A toy car carries a soft whip aerial, for looks only, behind its cab. Please design the piece that holds it; 50,000 a year.

Use the whip's upright axis as datum, at the middle of its foot. The foot is a cross, 4.72 mm over arms 1.8 mm thick and 7.9 mm tall, and it is pushed in from above. A horizontal stub of the same cross section comes from behind, square to the whip. Its tip stops 4.1 mm from the datum and its collar begins 12.1 mm from it. Behind the collar it is a round friction pin in a round hole, and goes in and out with 11 to 15 N. That hole is in a panel, whose top edge runs level across the car, 4.1 mm above the stub's middle and 16 mm from the datum. The room above the edge is free.

The whip leans backward and must keep pointing that way. It is 80 mm tall and bends over when its tip is pushed with about 1 N, from any side. A child fits and removes both by hand.

Neither the whip nor the holder may turn, so both holes are crosses rather than rounds. That locks the holder to its stub, but not the stub to the car. The friction pin slips in its round hole at 15 N x 2.4 mm = 36 N mm at most, so with the crosses alone about 0.45 N sideways at the whip's tip swings whip and holder over, and they stay there.

So a tongue rises from the barrel's end and runs back over the panel's top edge. It is 6.9 mm wide and 3 mm thick, clears the edge by 0.1 mm and ends 18 mm from the datum. The holder turns less than 2° either way before the tongue bears on the edge, which is 2.5 mm at the whip's tip. The stub and its hole stay as they are, and the holder still slides on from the front.

It is an ABS moulding. The mould halves form the upright hole, and one slide forms the socket for the stub and the underside of the tongue. A 7.4 mm ring, 7.8 mm tall, takes the foot over nearly its whole height. A 7.3 mm barrel reaches 11.9 mm back to the collar, with a socket 7.9 mm deep. The two holes stay 1.6 mm apart.

The upright hole is drafted from its middle outward, so it grips there and leads in from either end. In both holes one slot narrows to 1.73 mm against the 1.8 mm arms, and the plastic springs round them.

A push of 1 N at 80 mm gives 80 N mm. Across the barrel, whose section modulus is about 30 mm³, that is 3 MPa. Sideways, the same 80 N mm turns the holder about its stub, and one side of the tongue, 3.4 mm out, bears on the edge with about 24 N. That is about 18 MPa at the tongue's root, and ABS yields at about 40 MPa. The whip bends over well before its holder breaks.

CAD program (CadQuery, mm):

```python
"""Whip holder."""

import math
import cadquery as cq

PITCH = 8
GAP = 0.1  # the ring's and the barrel's ends stop this far short of a multiple of half the pitch
THICK = PITCH - 2 * GAP  # along a hole
WIDE = 7.4
CROSS_D, CROSS_ARM = 4.8, 1.85
CROSS_GRIP = 1.73  # one slot narrows to this at its inner corners and the other is clear, so the hub gives and a hand slides it on
TUBE_D = 7.3
TUBE_FLATS = 6.9
EDGE_HIGH = 4.1  # the panel's top edge, above the stub's middle
TONGUE_END, TONGUE_THICK, TONGUE_BEVEL = 18, 3, 1  # the tongue lies over that edge, so that the holder can't turn
DRAFT = 0.6
OVER = 0.3  # cutters run this far past a face


def cross_socket(mouth, depth):
    """A cross hole: its mouth is on the given workplane, and it narrows against the plane's normal."""
    r, arm, grip = CROSS_D / 2, CROSS_ARM / 2, CROSS_GRIP / 2
    half = [(arm, -r), (arm, -grip), (r, -arm), (r, arm), (arm, grip), (arm, r)]
    length = depth + OVER
    narrow = (
        mouth.workplane(offset=-depth)
        .polyline(half + [(-x, -y) for x, y in half])
        .close()
        .val()
    )
    wide = narrow.offset2D(length * math.tan(math.radians(DRAFT)), "intersection")[0]
    wide = wide.translate(mouth.plane.zDir * length)
    return cq.Workplane(obj=cq.Solid.makeLoft([narrow, wide], True))


def cross_hole(length=THICK):
    """A cross hole right through, with its waist at z = 0."""
    mouth = cq.Workplane("XY", origin=(0, 0, length / 2))
    return cross_socket(mouth, length / 2).mirror("XY", union=True)


def ring(length=THICK):
    """The round body about one hole, drafted both ways from z = 0."""
    return cq.Workplane("XY").circle(WIDE / 2).extrude(length / 2, both=True, taper=DRAFT)


ARM = 1.5 * PITCH - GAP


def tube(x0, x1):
    """A connector's barrel along x, with two flats and four facets."""
    profile = (
        cq.Sketch()
        .circle(TUBE_D / 2)
        .rect(TUBE_D + 1, TUBE_FLATS, mode="i")
        .rect(TUBE_FLATS, TUBE_FLATS, angle=45, mode="i")
    )
    return cq.Workplane("YZ", origin=(x0, 0, 0)).placeSketch(profile).extrude(x1 - x0)


def arm_socket():
    return cross_socket(cq.Workplane("YZ", origin=(ARM, 0, 0)), THICK + GAP)


def tongue():
    """Rises from the barrel's end and runs back over the panel's edge. The slide forms its underside, which opens toward the tip."""
    under, start, tip = EDGE_HIGH + GAP / 2, ARM - TONGUE_THICK, TONGUE_END + OVER
    slide = (
        cq.Workplane("XZ")
        .polyline([(ARM, -OVER), (tip, -OVER), (tip, under + GAP), (ARM + TONGUE_BEVEL, under), (ARM, under - TONGUE_BEVEL)])
        .close()
        .extrude(PITCH, both=True)
    )
    return (
        cq.Workplane("XY")
        .center((start + TONGUE_END) / 2, 0)
        .rect(TONGUE_END - start, TUBE_FLATS)
        .extrude(under + TONGUE_THICK, taper=DRAFT)
        .cut(slide)
    )


result = (
    ring()
    .union(tube(GAP, ARM))
    .union(tongue())
    .cut(cross_hole())  # cut last, so that the tongue's root leaves the socket open
    .cut(arm_socket())
)
```
